- One of two identical pieces that together let a lead screw pull a vise's jaw open; 3,000 a year.
- Datum: the jaw's flat back, on the screw's axis.
- The screw is already in place when the pieces go on, one from each side. Its neck is 7 mm in diameter and lies from 0.2 inside the jaw to 3.0 behind it. In front of the neck is a 9.8 mm head, free to shift 0.1 sideways; behind it is the thread.
- The jaw has an M5 hole level with the axis, 15 to each side, threaded 10 deep.
- The jaw's back is 48 wide. The ways run 12.25 below the axis and the jaw's top is 12.75 above.
- At full opening a nut's flange comes within 4.0 of the jaw's back. It is 23 in diameter with a 0.5 chamfer, and stops the jaw by meeting the heads of the pieces' screws.
- Load: 1 kN of pull from the screw's head, shared by the two. No clamping load may reach them.

The neck leaves 3.0 mm behind the jaw, so a flat plate 2.5 mm thick fits with 0.5 to spare and never touches the thread. Hardened spring steel strip suits a thin plate that is pulled from its inner edge. It is laser cut, tumbled and blackened, and needs no bending or tooling.

The pair forms a 43 x 22 mm rectangle, 1.25 mm above the ways. It is split upright with a 0.4 mm gap, so one outline serves both sides.

The notch is cut to 8 mm diameter. It clears the neck by 0.5 mm, more than the 0.15 that the plate can shift on its screw plus the head's 0.1. It still overlaps the head by 0.9 mm. The 0.25 mm to spare is used up by 1 degree of turn about the half's single screw, and tightening drags both halves round the same way. So their top edges are held in line against a straightedge while the screws are tightened.

An M5 x 10 button head screw holds each half through a 5.3 mm hole. Its head is 2.75 mm high and so ends 5.25 mm behind the jaw, past the flange's face at full opening. But it sits 15 mm out, where its dome still clears the flange's chamfered rim by about 0.1 mm, and then stops the jaw. Half of the 1 kN, 7.4 mm from the screw head's edge, bends the 22 mm wide plate to about 160 MPa.

CAD program (OpenSCAD, mm):

```openscad
// Retainer half. The lead screw's axis is the origin.

$fn = 96;

retainer_w = 43;
retainer_h = 22;
retainer_t = 2.5;
retainer_r = 1.5;
retainer_gap = 0.4;
retainer_bore = 8;  // clears the neck by more than the halves and the tip can shift
button_spacing = 30;
button_clear = 5.3;

eps = 0.01;

module rounded_rectangle(w, h, r) {
    offset(r)
        square([w - 2 * r, h - 2 * r], center = true);
}

module half() {
    linear_extrude(retainer_t)
        intersection() {
            difference() {
                rounded_rectangle(retainer_w, retainer_h, retainer_r);
                circle(d = retainer_bore);
                translate([button_spacing / 2, 0])
                    circle(d = button_clear);
            }
            translate([retainer_gap / 2, -retainer_h / 2 - eps])
                square([retainer_w / 2, retainer_h + 2 * eps]);
        }
}

half();
```
